The underside of a robot's foot has an opening that must be closed against coolant on the floor. It is formed by two 102 mm circles, 61 mm apart, joined by tangents. Round it runs a recess, 6 mm deep from the floor, with end radii of 62 mm and a gasket that squeezes to 0.8 mm. Six M4 threads lie 56 mm from the two centres: at the front, left and right of the front one, and at the rear, left and right of the rear one. The lid also carries a small circuit board on four M3 standoffs, 36 × 52 mm apart, centred 12 mm ahead of the front centre. Nothing may touch the floor. 120 a year.

This lid lies where coolant collects, so I use stainless sheet, laser-cut and tumbled, with no coating to scratch.

Depth decides the thickness. Of the 6 mm recess the gasket takes 0.8 mm and a 2 mm sheet leaves 3.2 mm. An M4 button head is 2.2 mm high, so 1 mm stays free above the floor.

The outline follows the recess with end radii of 61.5 mm, 0.5 mm inside its wall, so the plate drops in without fitting. Six 4.5 mm holes take the lid's screws. Four holes of 3.4 mm hold the standoffs, so the board comes out with the plate and can be worked on at the bench.

All ten holes are ways past the gasket: the four lie inside it, and the six M4 threads run through into the foot. With dry screws, coolant would creep in. So all ten go in with medium thread locker, which fills their threads. That closes the six, whose holes pass through the gasket. At the four, coolant could still creep between plate and standoff, so a ring of sealant goes under each of their heads too. Whoever takes the lid off cleans the six M4 threads and puts on fresh locker.

The model, in build123d:

```python
"""Floor plate."""

import math
from collections import namedtuple
from build123d import *

LEAD = 0.5  # lead-in chamfers
PITCH = {2.5: 0.45, 3: 0.5, 4: 0.7, 5: 0.8, 6: 1, 8: 1.25, 12: 1, 24: 1.5}
TAP_DRILL = {2.5: 2.05, 3: 2.5, 4: 3.3, 5: 4.2, 6: 5, 8: 6.8, 12: 11, 24: 22.5}
CLEAR = {2.5: 2.9, 3: 3.4, 4: 4.5, 5: 5.5, 6: 6.6, 8: 9, 10: 11}
O = (0, 0)


def polar(r, angle, centre=O):
    return (centre[0] + r * math.cos(math.radians(angle)), centre[1] + r * math.sin(math.radians(angle)))


def grid(a, b, centre=O):
    return [(centre[0] + i * a / 2, centre[1] + j * b / 2) for i, j in ((1, -1), (1, 1), (-1, 1), (-1, -1))]


def about(centre, points):
    return [(centre[0] + x, centre[1] + y) for x, y in points]


def inset(arcs, by):
    return [(x, y, r - by) for x, y, r in arcs]


HATCH = [(0, 0, 51), (-61, 0, 51)]  # opening in the foot
FLOOR_PLAN = inset(HATCH, -10.5)
FLOOR_PLATE = 2
HATCH_SCREWS = [polar(56, a) for a in (-90, 0, 90)] + [polar(56, a, (-61, 0)) for a in (90, 180, 270)]  # thread locker seals their threads
BACKUP_AT = (12, 0)
BACKUP_HOLES = grid(36, 52)  # inside the gasket: thread locker, and sealant under the heads


def level(z):
    return Plane.XY.offset(z)


def tangents(arcs):
    """For each arc of an outline: where it begins, its middle and where it ends."""
    ways = [math.degrees(math.atan2(b[1] - a[1], b[0] - a[0]) - math.acos((a[2] - b[2]) / math.dist(a[:2], b[:2]))) for a, b in zip(arcs, arcs[1:] + arcs[:1])]
    spans = []
    for k, (x, y, r) in enumerate(arcs):
        sweep = (ways[k] - ways[k - 1]) % 360 - 360 * (r < 0)
        spans.append([polar(r, ways[k - 1] + sweep * share, (x, y)) for share in (0, 0.5, 1)])
    return spans


def outline(plane, arcs):
    if len(arcs) == 1:
        return plane * Pos(*arcs[0][:2]) * Wire.make_circle(arcs[0][2])
    spans = tangents(arcs)
    edges = []
    for arc, span, following in zip(arcs, spans, spans[1:] + spans[:1]):
        edges += [Edge.make_three_point_arc(*span)] if arc[2] else []
        edges.append(Edge.make_line(span[2], following[0]))
    return plane * Wire(edges)


def slab(on, arcs, start, end, draft=0, edge=0):
    """An outline extruded from one plane to another, with draft, and a radius round its far end."""
    way = on(end).origin - on(start).origin
    if draft:
        solid = Solid.make_loft([outline(on(start), arcs), outline(on(end), inset(arcs, way.length * math.tan(math.radians(draft))))], ruled=True)
    else:
        solid = Solid.extrude(Face(outline(on(start), arcs)), way)
    return solid.fillet(edge, solid.faces().sort_by(Axis((0, 0, 0), way))[-1].edges()) if edge else solid


def rod(on, at, d, start, end, draft=0):
    way = on(end).origin - on(start).origin
    foot = Plane(on(start).from_local_coords(at), z_dir=way)
    if draft:
        return Solid.make_cone(d / 2, d / 2 - way.length * math.tan(math.radians(draft)), way.length, foot)
    return Solid.make_cylinder(d / 2, way.length, foot)


Pocket = namedtuple("Pocket", "on arcs mouth floor")
Bore = namedtuple("Bore", "on at d mouth floor fit", defaults=[False])  # a fit is H7, with a lead-in
BackFace = namedtuple("BackFace", "on at d through floor behind")  # the far side of a wall, reached through its bore
FaceGroove = namedtuple("FaceGroove", "on at d wide mouth floor")  # for an O-ring, which lies against its outer wall of diameter d
Drilled = namedtuple("Drilled", "on points d mouth floor")
Reamed = namedtuple("Reamed", "on points d mouth floor")
Tapped = namedtuple("Tapped", "on points m mouth floor")  # the drill goes three pitches past the thread


def drill_floor(f):
    return f.floor + math.copysign(3 * PITCH[f.m] if isinstance(f, Tapped) else 1, f.floor - f.mouth)


def removed(f):
    """What a machined feature takes away."""
    if isinstance(f, Pocket):
        return [slab(f.on, f.arcs, f.mouth, f.floor)]
    if isinstance(f, BackFace):
        return [rod(f.on, f.at, f.d, f.floor, f.behind)]
    if isinstance(f, FaceGroove):
        return [rod(f.on, f.at, f.d, f.mouth, f.floor) - rod(f.on, f.at, f.d - 2 * f.wide, f.mouth, f.floor)]
    if isinstance(f, Bore):
        bore = rod(f.on, f.at, f.d, f.mouth, f.floor)
        return [bore.fuse(rod(f.on, f.at, f.d + 2 * LEAD, f.mouth, f.mouth + math.copysign(2 * LEAD, f.floor - f.mouth), 45)) if f.fit else bore]
    if isinstance(f, Tapped):
        return [rod(f.on, p, f.m, f.mouth, f.floor).fuse(rod(f.on, p, TAP_DRILL[f.m], f.mouth, drill_floor(f))) for p in f.points]
    if isinstance(f, Reamed):
        return [rod(f.on, p, f.d, f.mouth, f.floor).fuse(rod(f.on, p, round(f.d - 0.2, 1), f.mouth, drill_floor(f))) for p in f.points]
    return [rod(f.on, p, f.d, f.mouth, f.floor) for p in f.points]


def cut(*solids):
    add(list(solids), mode=Mode.SUBTRACT)


def machine(features):
    for feature in features:
        cut(*removed(feature))


with BuildPart() as sheet:
    add(slab(level, FLOOR_PLAN, 0, FLOOR_PLATE))
    machine([Drilled(level, HATCH_SCREWS, CLEAR[4], FLOOR_PLATE, 0), Drilled(level, about(BACKUP_AT, BACKUP_HOLES), CLEAR[3], FLOOR_PLATE, 0)])

result = sheet.part
```
